This part carries the swinging loop of a box clasp and covers the spring behind it. Datum: the loop's pivot axis for heights, the flat plastic pad for depths; mm.

- Pad: 36.5 wide, from 4.2 below to 11.2 above the axis.
- Two rivets of 2.5, heads 5.2, at 13.5 each side of centre, 3.2 above the axis.
- Loop: axis 3.0 out. Two journals, 1.4 x 1.5 in section, centred 5.8 each side. Between them the bar sweeps a radius of 2.1. The loop's opening is 13.8 wide and must pass round this part through 172 degrees. The loop should go in before riveting and also rise 0.4 when pulled.
- Spring: 10 wide, up to 9.1 above the axis, standing 2.25 out of the pad. It pushes the bar outward with up to 30 N.
- Lid's pull: 7 N upward.
- Ethanol wipes; 100,000 a year.

A hat section does both jobs: two flat wings take the rivets, and a raised housing holds the bar. I stamp it from 0.8 mm DC01 in a progressive die and nickel-plate it.

The housing is 12.4 mm wide, so it passes through the loop's opening with 0.7 mm a side. It stands 6.4 mm out, which leaves 5.6 mm inside; the bar reaches 5.1 mm.

Each side wall has a hooked notch. The journal enters from below through a 2.5 mm gap beside the pad, then moves outward into a round seat of 2.6 mm. The spring's push keeps it there, and the seat leaves about 0.4 mm for the loop to rise. In front of the seat, 2.3 mm of wall takes the 15 N on each side.

A flap, 8.4 mm wide, closes the top over the spring. Slits beside its bend let it fold without tearing the corners. Inside bend radii are 0.4 mm.

The model, in build123d:

```python
"""Clasp plate. The wings lie on z = 0; the pivot is at y = 0."""

from build123d import *

PLATE_L, PLATE_H, PLATE_TOP, PLATE_T, PLATE_R, PLATE_BEND = 34, 13.2, 9.8, 0.8, 1.5, 0.4
PLATE_MID = PLATE_TOP - PLATE_H / 2
HOUSING_W, HOUSING_OUT, FLAP_L = 12.4, 6.4, 5
RELIEF_W, RELIEF_L = 0.8, 1.6  # slits beside the flap's bend
FLAP_W = HOUSING_W - 2 * (PLATE_BEND + PLATE_T + RELIEF_W)
SEAT_D, ENTRY_OUT = 2.6, 2.5  # the journal's seat and its way in
SEAT_Y, SEAT_OUT = 0.15, 2.8  # the loop can rise 0.4 in its seats against the leaf, which so draws the lid down
RIVET_X = 13.5
RIVET_HOLE = 2.6
FROM_HIGH = (Align.CENTER, Align.MAX)

outer, side = PLATE_BEND + PLATE_T, HOUSING_W / 2
with BuildPart() as plate:
    # hat section
    with BuildSketch(Plane.XZ.offset(-PLATE_TOP)):
        with BuildLine():
            FilletPolyline((-PLATE_L / 2, PLATE_T), (-side, PLATE_T), (-side, HOUSING_OUT), (side, HOUSING_OUT),
                           (side, PLATE_T), (PLATE_L / 2, PLATE_T), radius=[PLATE_BEND, outer, outer, PLATE_BEND])
            offset(amount=PLATE_T, side=Side.RIGHT)
        make_face()
    extrude(amount=PLATE_H)
    fillet(plate.edges().filter_by(Axis.Z).filter_by(lambda edge: abs(edge.center().X) > RIVET_X), PLATE_R)
    # the flap over the spring, between two reliefs
    with BuildSketch(Plane.XY.offset(HOUSING_OUT)):
        with Locations((0, PLATE_TOP)):
            Rectangle(FLAP_W + 2 * RELIEF_W, RELIEF_L, align=FROM_HIGH)
    extrude(amount=-PLATE_T, mode=Mode.SUBTRACT)
    with BuildSketch(Plane.YZ):
        with BuildLine():
            FilletPolyline((PLATE_TOP - RELIEF_L, HOUSING_OUT), (PLATE_TOP, HOUSING_OUT),
                           (PLATE_TOP, HOUSING_OUT - FLAP_L), radius=outer)
            offset(amount=PLATE_T, side=Side.RIGHT)
        make_face()
    extrude(amount=FLAP_W / 2, both=True)
    # hooked seats for the bar, entered from below
    with BuildSketch(Plane.YZ):
        with Locations((SEAT_Y, SEAT_OUT)):
            Circle(SEAT_D / 2)
        with Locations((SEAT_Y + SEAT_D / 2, 0)):
            Rectangle(SEAT_D / 2, SEAT_OUT, align=(Align.MAX, Align.MIN))
            Rectangle(PLATE_H, ENTRY_OUT, align=(Align.MAX, Align.MIN))
    extrude(amount=side + PLATE_BEND, both=True, mode=Mode.SUBTRACT)
    with Locations((-RIVET_X, PLATE_MID), (RIVET_X, PLATE_MID)):
        Hole(RIVET_HOLE / 2)

result = plate.part
```
